The ballast tubes of our underwater vehicle need a watertight closure at the bow that can be opened again when the ballast is changed.

All sizes run inward from the tube's end. The PVC tube is 33.5 mm outside. Its bore is 30.8 mm to 11 mm deep, narrows over 1.5 mm to 30 mm, and stays so to 23 mm deep. A loose filler tube starts 22.5 mm in. Two 3.2 mm holes, 90° apart, pierce the wall 7 mm in; M3 × 10 countersunk screws come through them and through an outer cap. That cap's floor rests on your part 2.5 mm ahead of the tube's end. The cap doesn't seal.

Water presses inward with 1 bar. Ballast and sun-warmed air push outward with 16 N. It must come out without damage after months in a lake. 100 a year.

I seal on the bore with one O-ring, 26 × 2 mm, so the seal doesn't depend on how hard anything is tightened. The body is turned from acetal, which doesn't corrode and won't seize in PVC.

The groove is 26.8 mm across, so in the 30 mm seat the ring has 1.6 mm of room and is squeezed by a fifth. It lies 15 mm in, beyond the screw holes. On the way it passes the 30.8 mm mouth almost free, so the holes' edges can't cut it.

A 33 mm flange, 2.5 mm thick, stops on the tube's end and takes the water's push of 0.1 × 707 = 71 N. The neck behind it is 30.6 mm and has two M3 threads, 7 mm deep, for the cap's screws. They bear 2 × 3 × 1.35 × 50 = 400 N on the tube's wall, against 16 N.

Since the flange is thin and no wider than the tube, fingers can hardly grip it. An M5 thread in its middle takes a bolt to pull it. The plug ends 21 mm in, clear of the filler.

CAD program (CadQuery, mm):

```python
"""Skid plug."""

from math import cos, radians, sin
import cadquery as cq

LEAD_IN = 0.5
PLUG_SEAT_D, PLUG_PLAY, PLUG_LENGTH, PLUG_FLANGE_D, PLUG_FLANGE = 30, 0.2, 21, 33, 2.5
PLUG_GROOVE_D = 26.8
PLUG_GROOVE_Z = 15
PLUG_LEAD = 1.5
PLUG_MOUTH_D = 30.8
PLUG_NECK = 10.5
CAP_SCREW_D = 3
CAP_SCREW_PITCH = 0.5
CAP_SCREW_Z = 7
CAP_SCREW_ANGLES = (45, 135)
CAP_TAP_DEPTH, CAP_DRILL_DEPTH = 7, 8.5
PULLER_D, PULLER_PITCH, PULLER_DEPTH, PULLER_DRILL_DEPTH = 5, 0.8, 8, 10.5  # an M5 bolt draws the plug
GROOVE_WIDTH = 2.65
DOWN = (0, 0, -1)


def polar(r, angle):
    return r * cos(radians(angle)), r * sin(radians(angle))


def sleeve(outside, bore, start, end):
    return cq.Workplane("XY", origin=(0, 0, start)).circle(outside / 2).circle(bore / 2).extrude(end - start)


def radial(r, angle, z):
    """A hole's place on a round face about z."""
    return (*polar(r, angle), z), (*polar(1, angle), 0)


def cap_holes(outside, start=0.0):
    """The places of the cap's screws on a face of that diameter; start: where the tube ends."""
    return [radial(outside / 2, angle, start + CAP_SCREW_Z) for angle in CAP_SCREW_ANGLES]


PLUG_NECK_D = PLUG_MOUTH_D - PLUG_PLAY

r, neck, flange = (PLUG_SEAT_D - PLUG_PLAY) / 2, PLUG_NECK_D / 2, PLUG_FLANGE_D / 2
plug = (
    cq.Workplane("XZ")
    .polyline([(0, -PLUG_FLANGE), (flange, -PLUG_FLANGE), (flange, 0), (neck, 0), (neck, PLUG_NECK), (r, PLUG_NECK + PLUG_LEAD),
               (r, PLUG_LENGTH - LEAD_IN), (r - LEAD_IN, PLUG_LENGTH), (0, PLUG_LENGTH)])
    .close()
    .revolve(360, (0, 0, 0), (0, 1, 0))
)
for at, way in cap_holes(PLUG_NECK_D):
    face = cq.Workplane(cq.Plane(origin=at, normal=way))
    plug = plug.copyWorkplane(face).hole(CAP_SCREW_D, CAP_TAP_DEPTH)
    plug = plug.copyWorkplane(face).hole(CAP_SCREW_D - CAP_SCREW_PITCH, CAP_DRILL_DEPTH)
plug = plug.cut(sleeve(PLUG_SEAT_D, PLUG_GROOVE_D, PLUG_GROOVE_Z, PLUG_GROOVE_Z + GROOVE_WIDTH))
bottom = cq.Workplane(cq.Plane(origin=(0, 0, -PLUG_FLANGE), normal=DOWN))
plug = plug.copyWorkplane(bottom).hole(PULLER_D, PULLER_DEPTH)
plug = plug.copyWorkplane(bottom).hole(PULLER_D - PULLER_PITCH, PULLER_DRILL_DEPTH)

result = plug
```
